The front of a robot's claw housing needs a closure that also carries the outer bearing of the rolling hand. The datum is the roll axis on the housing's front face, z forward, y up.

Two module 1 gears run 1 to 11 mm in front of that face: 56 teeth on the roll axis, and 24 teeth at y 40. The bearing, 30 × 42 × 7 with rubber seals, has its rear face at 12 mm and must be held from the front. The hand's flange turns from 22 mm on.

The housing with its side cover is 66 mm wide, and reaches from y −33 to 72. It has M4 threads at x ±25, y −26 and 64. Two 4 mm dowels stand out 7 mm, at (−21, 36) and (24, 52).

With 7 kg in the jaws this bearing carries about 1 kN. Dust and rain; build 100 a year.

About 1 kN goes through this part into the housing, and its bearing must line up with the one behind. A light cap won't do. I mill it from a 6061-T6 block, bore the seat and anodise it.

It covers the housing's whole front, 66 × 105 mm, and is 21 mm thick. That is made up of 12 mm for the gears, 7 mm for the bearing and a 2 mm lip in front of it, and it leaves 1 mm to the turning flange.

The gear room follows the two wheels: a 30 mm radius round the large one, which clears its teeth by 1 mm, and 15 mm round the pinion. The rest stays solid and stiffens the seat.

The two dowels locate the cover in 4.03 mm holes, so the four M4 screws only clamp. Their heads are sunk 5 mm, out of the way of the rotating hand.

The bearing's own seals close the bore, but rain would creep in through the flat joint with the housing if that were dry. So the cover goes on with a 1 mm bead of sealant round three sides of its rear face, passing inside the screw holes and ending at the housing's +x edge. The face is 3 mm wide at its narrowest, beside the large wheel's room. The screws squeeze the bead until metal meets metal, so the bearing keeps its place. Whoever takes the cover off must clean the joint and lay a new bead.

On the +x side this face meets the 3 mm edge of the housing's side cover, which is fitted later. I ask that cover's designer for a 1 mm bead of sealant along the whole edge as it goes on, joining both ends of mine.

CAD program (CadQuery, mm):

```python
"""Gear cover. The housing's front face lies at z = 60."""

import cadquery as cq

CLEARANCE = {2: 2.4, 3: 3.4, 4: 4.5, 5: 5.5, 6: 6.6, 8: 9}  # ISO 273 medium
LEAD_IN = 0.5
SEAT_PRESS = 0.02
CLAW_HALF = 33
CLAW_Y = (-33, 72)
CLAW_Z = (-53, 60)
ROLL_TEETH = 56
ROLL_PINION_TEETH = 24
ROLL_BEARING = (30, 42, 7)
ROLL_LIP_D = 38.5
ROLL_CENTRES = (ROLL_TEETH + ROLL_PINION_TEETH) / 2
GEAR_ROOM, GEAR_COVER_T = 12, 21
GEAR_COVER_SCREWS, GEAR_COVER_DOWELS = [(x, y) for x in (-25, 25) for y in (-26, 64)], [(-21, 36), (24, 52)]


def seat(z, d, depth):
    """A bore that fits, with its lead-in."""
    r = d / 2
    return (
        cq.Workplane("XZ")
        .polyline([(0, z), (r + LEAD_IN, z), (r, z + LEAD_IN), (r, z + depth), (0, z + depth)])
        .close()
        .revolve(360, (0, 0, 0), (0, 1, 0))
    )


back, front = CLAW_Z[1], CLAW_Z[1] + GEAR_COVER_T

room = (
    cq.Workplane("XY", origin=(0, 0, back))
    .circle(ROLL_TEETH / 2 + 2)
    .extrude(GEAR_ROOM)
    .union(
        cq.Workplane("XY", origin=(0, ROLL_CENTRES, back))
        .circle(ROLL_PINION_TEETH / 2 + 3)
        .extrude(GEAR_ROOM)
    )
    .edges("|Z")
    .filter(lambda e: abs(e.Center().x) < 12)
    .fillet(3)
)

cover = (
    cq.Workplane("XY", origin=(0, sum(CLAW_Y) / 2, back))
    .rect(2 * CLAW_HALF, CLAW_Y[1] - CLAW_Y[0])
    .extrude(GEAR_COVER_T)  # its rear face is bedded in sealant
    .edges("|Z")
    .fillet(5)
    .cut(room)
    .cut(seat(back + GEAR_ROOM, ROLL_BEARING[1] - SEAT_PRESS, ROLL_BEARING[2]))
)
cover = (
    cover.copyWorkplane(cq.Workplane("XY", origin=(0, 0, front)))
    .pushPoints([(0, 0)])
    .hole(ROLL_LIP_D, GEAR_COVER_T)
    .pushPoints(GEAR_COVER_SCREWS)
    .cboreHole(CLEARANCE[4], 8, 5)
)
cover = cover.cut(
    cq.Workplane("XY", origin=(0, 0, back))
    .pushPoints(GEAR_COVER_DOWELS)
    .circle(4.03 / 2)
    .extrude(8)
)

result = cover
```
